A carriage runs inside a column, and this part joins it to a table outside, through a window 35 mm wide. Datum is the carriage's front face, level with the table's top. The carriage starts 65 mm up and has M5 threads on its centreline at 82, 110 and 138 mm. The 6 mm table lies underneath, with holes for M6 screws 32.2 and 62.2 mm forward and 4 mm dowels 19.2 and 47.2 mm forward. The column's face is 4.2 mm forward, and at the bottom of travel it is closed up to 63 mm. Two M5 button heads, 9.5 mm across, then stand 2.75 mm proud of it, 6 mm up and 15 mm either side of the centreline. From 117 mm up, a box stands 21.7 mm forward. At the top of travel an adjustable stop must meet the window's upper edge, at 176 mm. The load is 530 N, or 1,100 N if misused, 161 mm forward; 120 a year.

The load hangs 161 mm out, so misuse puts 177 N m on the carriage's face. Three M5 screws share it, and the top one takes about 1.7 kN. The weakest section is the neck just below the carriage, 16.7 mm thick: 1,100 N × 146 mm on 25 × 16.7²/6 = 1,162 mm³ gives 138 MPa, which 6061-T6 carries well.

The shape is a side profile, 25 mm wide, milled from plate. That leaves 5 mm on each side in the window. The upright is 20.2 mm thick, 1.5 mm short of the box. Below 65 mm the back steps forward by 7.7 mm, so the bracket passes in front of the closed column wall at the bottom of travel. The two screw heads on that wall reach 6.95 mm forward, which leaves 0.75 mm, so the back must not grow thicker here. A sloping web runs out to the 64.5 mm long sole.

The screw heads sink into 10 mm counterbores and leave 11 mm of grip. The sole is tapped M6 and reamed for two dowels in one set-up, as these place the table. An M6 thread in the top takes the stop screw.

The model, in build123d:

```python
"""Lift bracket. Reaches through the column's window; origin on the carriage's face, level with the table"""

from build123d import *

UP, DOWN = Vector(0, 0, 1), Vector(0, 0, -1)
BACK = Vector(0, 1, 0)
BASE = (Align.CENTER, Align.CENTER, Align.MIN)
COARSE = {3: 0.5, 4: 0.7, 5: 0.8, 6: 1, 8: 1.25}
CLEAR = {3: 3.4, 4: 4.5, 5: 5.5, 6: 6.6, 8: 9}
DOWEL = (4, 20)  # ISO 2338 m6, in reamed holes
PROFILE = 30
HALF = PROFILE / 2
RAIL_Z = 75
RAIL_TOP = RAIL_Z + HALF
DECK_T = 3
DECK_Z = RAIL_TOP + DECK_T
STROKE = 220
COLUMN_WALL = 3
COLUMN_Y = 338
CARRIAGE_PLAY = 1.2
FOOT_BLOCK_H = 90
BRACKET_SEAT = 100
STOP_Z = DECK_Z + FOOT_BLOCK_H
CARRIAGE_Z = STOP_Z + STROKE
BRACKET_TOP = CARRIAGE_Z + BRACKET_SEAT
CARRIAGE_Y = COLUMN_Y + COLUMN_WALL + CARRIAGE_PLAY
STOP_SCREW_Y = 335.5
BRACKET_W, BRACKET_TOE, BRACKET_SOLE, BRACKET_KNEE, BRACKET_FACE, BRACKET_HEEL = 25, 270, 15, 70, 322, 334.5
BRACKET_SCREW_ZS, BRACKET_GRIP, TABLE_SCREW_YS, TABLE_DOWEL_YS = (420, 448, 476), 11, (280, 310), (295, 323)
TABLE_Z = 332
TABLE_T = 6
TABLE_TOP = TABLE_Z + TABLE_T


def at(point, way=UP, x_dir=None):
    """A place whose z points along way."""
    return Plane(point, x_dir=x_dir, z_dir=way).location


def drill(d, way, spots, depth, lead=0):
    """Holes that run from the spots along way, with a lead-in chamfer."""
    with Locations(*(at(spot, way) for spot in spots)):
        Cylinder(d / 2, depth, align=BASE, mode=Mode.SUBTRACT)
        if lead:
            Cone(d / 2 + lead, d / 2, lead, align=BASE, mode=Mode.SUBTRACT)


def tap(d, way, spots, depth, pitch=None):
    """Blind tapped holes, drilled three pitches deeper than the thread."""
    pitch = pitch or COARSE[d]
    drill(d, way, spots, depth)
    drill(round(d - pitch, 1), way, spots, depth + 3 * pitch)


def dowel_holes(way, spots, depth):
    """Blind reamed holes, drilled a little deeper."""
    drill(DOWEL[0], way, spots, depth)
    drill(DOWEL[0] - 0.2, way, spots, depth + 0.6)
    with Locations(*(at(Vector(spot) + way * (depth + 0.6), way) for spot in spots)):
        Cone(DOWEL[0] / 2 - 0.1, 0, 0.7, align=BASE, mode=Mode.SUBTRACT)


def outline(*corners):
    """A face inside corners of (x, y[, radius])."""
    with BuildSketch() as shape:
        Polygon(*(c[:2] for c in corners), align=None)
        for x, y, *radius in corners:
            if radius:
                fillet(shape.vertices().sort_by_distance((x, y, 0))[0], radius[0])
    face = shape.face()
    return face if face.normal_at().Z > 0 else -face


toe, face, heel = (y - CARRIAGE_Y for y in (BRACKET_TOE, BRACKET_FACE, BRACKET_HEEL))
step, top = CARRIAGE_Z - TABLE_TOP, BRACKET_TOP - TABLE_TOP
with BuildPart() as bracket:
    extrude(Plane.YZ * outline((toe, 0), (heel, 0, 3), (heel, step, 5.5), (0, step), (0, top), (face, top, 3), (face, BRACKET_KNEE, 20), (toe, BRACKET_SOLE, 3)), BRACKET_W / 2, both=True)
    spots = [(0, face - 20, z - TABLE_TOP) for z in BRACKET_SCREW_ZS]
    drill(CLEAR[5], BACK, spots, 20 - face)
    drill(10, BACK, spots, 20 - face - BRACKET_GRIP)
    tap(6, UP, [(0, y - CARRIAGE_Y, 0) for y in TABLE_SCREW_YS], 13)
    dowel_holes(UP, [(0, y - CARRIAGE_Y, 0) for y in TABLE_DOWEL_YS], DOWEL[1] - TABLE_T)
    tap(6, DOWN, [(0, STOP_SCREW_Y - CARRIAGE_Y, top)], 13)

result = bracket.part
```
